This part holds the ankle of a trial prosthetic leg rigid, and a quarter turn of it must free the ankle. From the foot's middle plane it lies in 12 mm bores in wood, from −21.5 to −16 mm and from 16 to 21 mm, then in an 8 mm hole to the outer face at 25 mm; a 2 mm thick lever, whose D-shaped hole is 7.9 mm across with its flat 3 mm from the axis, starts at 25.6 mm. Between the bores a hook 29.6 mm wide cradles it from the front and below with a radius of 5.9 mm, its tip ending 1 mm in front of the axis, and swings upward about a pivot 73.5 mm ahead. The hook pulls up with 680 N at push-off. Ten a year; damp and dust get in.

The hook's tip stops short of the axis, so only the front half of the shaft holds it. If the middle is half round, a quarter turn takes that half out of the hook's way. The flat is 31 mm long, just over the hook's width, and leaves full rounds in both bores.

The half round is the weak section. 680 N spread over the hook, with supports 37 mm apart, gives 3.8 Nm; on 38 mm³ that is 100 MPa. Stainless 303 takes this, turns well and won't rust in damp wood.

The body is 11.7 mm across, to turn freely in 12 mm wood. Its shoulder, 42 mm from the inner end, meets the step to the 8 mm hole and leaves 0.5 mm of end play. The neck is 7.7 mm, with a flat 2.9 mm from the axis to drive the lever, and an M3 thread holds the lever on.

One edge of the half round is cut back by 0.5 mm, so that it slides onto the hook as the lock closes and draws it down.

The model, in build123d:

```python
"""Lock shaft. Half round in the middle: with its round side down it holds the hook, a quarter turn lets the hook pass.

z runs outward from the shaft's inner end, which lies at -21 mm from the foot's middle plane. Locked, y points up and x forward.
"""

from build123d import *

FOOT_W = 50
CHEEK_T = 9
LATCH_D = 12
LATCH_NECK_D = 8
LATCH_PLAY = 0.3
LATCH_SEAT = 5
LATCH_FLAT_L, LATCH_LEAD, LATCH_KEY_Y, LATCH_THREAD, LATCH_THREAD_L = 31, 0.5, 2.9, 3, 9
LEVER_T = 2
LEVER_GAP = 0.6
SMALL_EDGE = 0.3
CHEEK_Y = FOOT_W / 2 - CHEEK_T
LATCH_Y0, LATCH_SHOULDER_Y, LEVER_Y = -CHEEK_Y - LATCH_SEAT, CHEEK_Y + LATCH_SEAT, FOOT_W / 2 + LEVER_GAP
LATCH_L = LEVER_Y + LEVER_T - 0.2 - LATCH_Y0
DOWN = (Align.CENTER, Align.CENTER, Align.MAX)


def bore(planes, d, depth):
    """Holes that go into the piece from the given planes."""
    with Locations(*planes):
        Cylinder(d / 2, depth, align=DOWN, mode=Mode.SUBTRACT)


def outline(*points):
    with BuildSketch() as shape:
        with BuildLine():
            Polyline(*points, close=True)
        make_face()
    return shape.sketch


def turned(*points):
    """Revolves an outline of (radius, z) points about z."""
    revolve(Plane.XZ * outline(*points), Axis.Z)


r, neck, shoulder = (LATCH_D - LATCH_PLAY) / 2, (LATCH_NECK_D - LATCH_PLAY) / 2, LATCH_SHOULDER_Y - LATCH_Y0
with BuildPart() as shaft:
    turned((0, 0), (r, 0), (r, shoulder), (neck, shoulder), (neck, LATCH_L - SMALL_EDGE), (neck - SMALL_EDGE, LATCH_L), (0, LATCH_L))
    with Locations((0, 0, -LATCH_Y0)):
        Box(LATCH_D, LATCH_D, LATCH_FLAT_L, align=(Align.CENTER, Align.MIN, Align.CENTER), mode=Mode.SUBTRACT)
    with Locations((r - LATCH_LEAD, 0, -LATCH_Y0)):  # its leading edge is eased, and draws the hook down
        Box(LATCH_D, LATCH_D, LATCH_FLAT_L, align=(Align.MIN, Align.CENTER, Align.CENTER), mode=Mode.SUBTRACT)
    with Locations((0, LATCH_KEY_Y, LEVER_Y - LATCH_Y0)):  # flat that drives the lever
        Box(LATCH_D, LATCH_D, LEVER_T, align=(Align.CENTER, Align.MIN, Align.MIN), mode=Mode.SUBTRACT)
    bore([Plane.XY.offset(LATCH_L)], LATCH_THREAD, LATCH_THREAD_L)

result = shaft.part
```
